Wanted: the link body between two ball joints in a robot car's steering.

- With the wheels straight, the ball centres are 161 mm apart.
- At each end goes a bought rod end with a right-hand M6 female thread, 14 mm deep. Its mouth is 30 mm from the ball's centre.
- A 3 mm thick jam nut locks each rod end.
- The length must adjust by at least 1.5 mm either way to set the wheel's toe. This is done in the workshop, with one rod end unbolted.
- Load: 420 N push or pull, when the servo stalls at full lock against one wheel.
- The link sits in the open behind the front axle, in dust and grit, and gets scratched.
- 400 a year.

With 161 mm between balls and 30 mm taken by each rod end, the mouths are 101 mm apart. I make the rod 121 mm long, so each end enters by 10 mm of the 14 mm available. That leaves room to screw in further or back out and still hold well.

Each M6 thread is 18 mm long with its relief. It covers the 10 mm inside, the jam nut and the adjustment. Both ends are alike, so the rod is turned the same way twice and cannot be fitted backwards.

The middle stays at 8 mm. As a strut it would buckle only near 8 kN, by Johnson's formula with a yield of 190 MPa for soft 303; Euler's 15 kN lies above the yield and doesn't count. The weakest place is the relief, about 4.4 mm across, where 420 N makes 28 MPa. I choose 303 stainless because it threads cleanly and a scratch doesn't rust.

The model, in CadQuery:

```python
"""Tie rod."""

import cadquery as cq

PITCH = {2.5: 0.45, 3: 0.5, 4: 0.7, 5: 0.8, 6: 1, 12: 1.75}
TIE_ROD_D, TIE_ROD_L, TIE_ROD_THREAD = 8, 121, 18


def thread_end(z, d, length):
    """Outline of a threaded end that starts at z with a relief."""
    r, p = d / 2, PITCH[d]
    root = round(r - 0.75 * p, 1)
    return [(root, z), (root, z + 2 * p), (r, z + 2 * p + r - root), (r, z + length - r + root), (root, z + length)]


def tie_rod_outline():
    shoulder = TIE_ROD_L / 2 - TIE_ROD_THREAD
    top = [(TIE_ROD_D / 2, shoulder - 0.5), (TIE_ROD_D / 2 - 0.5, shoulder), *thread_end(shoulder, 6, TIE_ROD_THREAD)]
    return [(r, -z) for r, z in reversed(top)] + top


result = (
    cq.Workplane("XZ")
    .polyline([(0, -TIE_ROD_L / 2), *tie_rod_outline(), (0, TIE_ROD_L / 2)])
    .close()
    .revolve(360, (0, 0, 0), (0, 1, 0))
)
```
